A robot's teach pendant plugs into the side door of a control cabinet. The plug must not stick out, where a passing trolley would knock it off. Design the recess that holds the socket.

- Door: 1.5 mm steel sheet with a window of 76 × 72 mm. The recess is fixed behind it for good, and dust must not pass into the cabinet.
- Socket: M22 × 1, for a round hole, with a lock nut behind. Its head is 30 mm across and stands 16 mm proud.
- In front of the head, at least 25 mm must remain within the door's outer face for the plug.
- Fingers need 20 mm round the head to turn the plug's ring.
- Behind the door, 110 mm of depth is free at this place for the recess, the socket's rear and its leads.
- One per cabinet, 300 a year.

I fold a tray from one piece of 1.5 mm DC01, the same sheet as the door, so the two weld together without burning through. Its inside matches the window, 76 × 72 mm, and its rim lies against the back of the door.

The depth comes from the plug. At 45 mm overall, the floor lies 45 mm behind the door's outer face; the socket's head takes 16 and leaves 29 for the plug. Of the 110 mm available, 65 remain behind the box for the socket's rear and its leads.

With the socket in the middle, 21 mm remain above and below its head and 23 on either side, enough for fingers. The floor has one 22.4 mm hole, cut by laser before bending.

The blank's corners are relieved so that the four walls can be bent. The gaps are welded shut together with the joint to the door, which keeps dust out.

The model, in build123d:

```python
"""Pendant box, drawn about the socket's axis: z = 0 is the back of its floor, and its rim, at z = 45, lies against the back of the door."""

import math
from typing import NamedTuple
from build123d import *

DOOR_T = 1.5
PENDANT_RECESS = (-91, 83, 76, 72, 45)  # middle x, y from the door's centre (not used here), width, height, depth
BUTTON_D = 22  # IEC 60947-5-1 panel control
UP = (0, 0, 1)
CUT = Mode.SUBTRACT


def oblong(width, height, x=0, y=0, radius=0):
    return [(x + u * width / 2, y + v * height / 2, radius) for u, v in ((-1, -1), (1, -1), (1, 1), (-1, 1))]


def segments(corners):
    """The lines (start, end) and arcs (start, middle, end) round a closed list of corners (x, y) or (x, y, radius)."""
    points, turns = [Vector(c[0], c[1]) for c in corners], []
    for k, corner in enumerate(corners):
        here, radius = points[k], corner[2] if len(corner) > 2 else 0
        if not radius:
            turns.append((here,))
            continue
        back, on = (points[k - 1] - here).normalized(), (points[(k + 1) % len(points)] - here).normalized()
        half = math.acos(back.dot(on)) / 2
        reach = radius / math.tan(half)
        turns.append((here + back * reach, here + (back + on).normalized() * (radius / math.sin(half) - radius), here + on * reach))
    out = []
    for turn, following in zip(turns, turns[1:] + turns[:1]):
        out += [turn] * (len(turn) == 3) + [(turn[-1], following[0])] * ((turn[-1] - following[0]).length > 1e-6)
    return out


def shape(figure):
    """The face of a list of corners, or of a circle (x, y, diameter)."""
    if not isinstance(figure[0], tuple):
        return Face(Wire.make_circle(figure[2] / 2, Plane((figure[0], figure[1], 0))))
    face = Face(Wire([Edge.make_line(*s) if len(s) == 2 else Edge.make_three_point_arc(*s) for s in segments(figure)]))
    return face if face.normal_at().Z > 0 else -face


def sketch(outline, holes=()):
    with BuildSketch() as profile:
        add(shape(outline))
        if holes:
            add([shape(h) for h in holes], mode=CUT)
    return profile.sketch


def drill(holes):
    cutters = []
    for h in holes:
        r, core = h.d / 2, h.core / 2 - 0.1 * (h.kind == "ream")
        mouth = [(0, -1), (h.sink / 2, -1), (h.sink / 2, 0), (r, h.sink / 2 - r)] if h.sink else [(0, -1), (r, -1)]
        floor = [(core, h.depth), (core, h.drilled)] if h.drilled > h.depth else []
        point = h.drilled + core / math.tan(math.radians(59)) * (h.blind and h.kind != "flat")
        cutters.append(Plane(h.at, z_dir=h.along).location * Solid.revolve(Plane.XZ * shape([*mouth, (r, h.depth), *floor, (0, point)]), 360, Axis.Z))
    add(cutters, mode=CUT)


class Panel(NamedTuple):
    """A flat of a sheet piece, from z = 0 up, with the flanges that are bent from it."""
    outline: list
    holes: list = ()
    flanges: list = ()


class Flange(NamedTuple):
    """Bent up by angle from the edge start to end, which has the sheet on its right; its panel has x along that edge and y outward."""
    start: tuple
    end: tuple
    angle: float
    panel: Panel
    gaps: list = ()  # stretches of the bend that a window takes

    @property
    def edge(self):
        return Plane((*self.start, 0), Vector(self.end) - Vector(self.start), UP).location

    @property
    def spans(self):
        marks = [0, *(v for gap in self.gaps for v in gap), math.dist(self.start, self.end)]
        return [(a, b) for a, b in zip(marks[::2], marks[1::2]) if b > a]


class Sheet(NamedTuple):
    thickness: float
    base: Panel
    radius: float = 0


def fold(sheet):
    t, r, solids = sheet.thickness, sheet.radius, []

    def lay(panel, place):
        solids.extend(place * Solid.extrude(face, (0, 0, t)) for face in sketch(panel.outline, panel.holes).faces())
        for flange in panel.flanges:
            centre = t + r if flange.angle > 0 else -r
            for a, b in flange.spans:
                section = Plane.XZ * shape(oblong(b - a, t, (a + b) / 2, t / 2))
                solids.append(place * flange.edge * Solid.revolve(section, abs(flange.angle), Axis((0, 0, centre), (math.copysign(1, flange.angle), 0, 0))))
            lay(flange.panel, place * flange.edge * Pos(0, 0, centre) * Rot(flange.angle, 0, 0) * Pos(0, 0, -centre))

    lay(sheet.base, Location())
    add(solids)


def pan(width, length, depth, thickness, angle=-90, holes=()):
    """A tray of these outside sizes, bent at a radius of one thickness, with relieved corners."""
    t = thickness
    x, y, high = width / 2 - 2 * t, length / 2 - 2 * t, depth - 2 * t
    ends = [((-x + t, y), (x - t, y)), ((x, y - t), (x, -y + t)), ((x - t, -y), (-x + t, -y)), ((-x, -y + t), (-x, y - t))]
    wing, flanges = 2 * t - 0.25, []
    for start, end in ends:
        span = math.dist(start, end)
        outline = [(0, 0), (span, 0), (span + wing, wing), (span + wing, high), (-wing, high), (-wing, wing)]
        flanges.append(Flange(start, end, angle, Panel(outline)))
    return Sheet(t, Panel([point for edge in ends for point in edge], holes, flanges), t)


def recess_box(recess, holes):
    """Its corners are welded shut when it is welded to its door."""
    return pan(recess[2] + 2 * DOOR_T, recess[3] + 2 * DOOR_T, recess[4], DOOR_T, 90, holes)


PENDANT_BOX = recess_box(PENDANT_RECESS, [(0, 0, BUTTON_D + 0.4)])
sheet = PENDANT_BOX
holes = ()

with BuildPart() as part:
    fold(sheet)
    if holes:
        drill(holes)

result = part.part
```
